A small air valve lies in a saddle on the floor of a robot's base and has to be held down.

1. The valve is 15 mm wide and weighs 16 g. Its top stands 0.5 mm above the saddle's two posts.
2. Each post is 10 mm wide and takes a 2.9 mm thread-forming screw, 9.5 long. The screws are 11.5 mm either side of the valve's middle, and the posts end 14.3 mm from it.
3. The only load is a tug on its two hoses when they are pushed on or pulled off.
4. A circuit board lies 8.4 mm above the valve; screw heads must stay clear of it.
5. It must come off with a screwdriver. 200 are needed a year.

A flat bar across the valve is enough. It is 29.6 x 10 mm, so it covers both posts, and has two 3.4 mm holes 23 mm apart. Because the valve stands 0.5 mm proud, the bar bears on the valve first, and the screws squeeze that and not the posts.

I make it 3 mm thick. The 9.5 mm screw then has 9.5 - 3 - 0.5 = 6 mm left in the post, and bar and head together stay below the board. It is an ABS print, laid flat and filled solid, so the layers run along the bar and bending doesn't pull them apart. The corners are rounded to 2 mm. It is the same both ways up and both ways round, so it can't be fitted wrongly.

The part in OpenSCAD (millimetres):

```openscad
// Valve clamp.

$fn = 96;

CLEAR = 3.4;
VALVE_SCREWS = 11.5;

wide = 2 * VALVE_SCREWS + 6.6;
high = 10;
thick = 3;
corner = 2;
eps = 0.01;

module oblong(wide, high, r) {
    offset(r)
        square([wide - 2 * r, high - 2 * r], center = true);
}

difference() {
    linear_extrude(thick)
        oblong(wide, high, corner);

    for (x = [-VALVE_SCREWS, VALVE_SCREWS])
        translate([x, 0, -eps])
            cylinder(d = CLEAR, h = thick + 2 * eps);
}
```
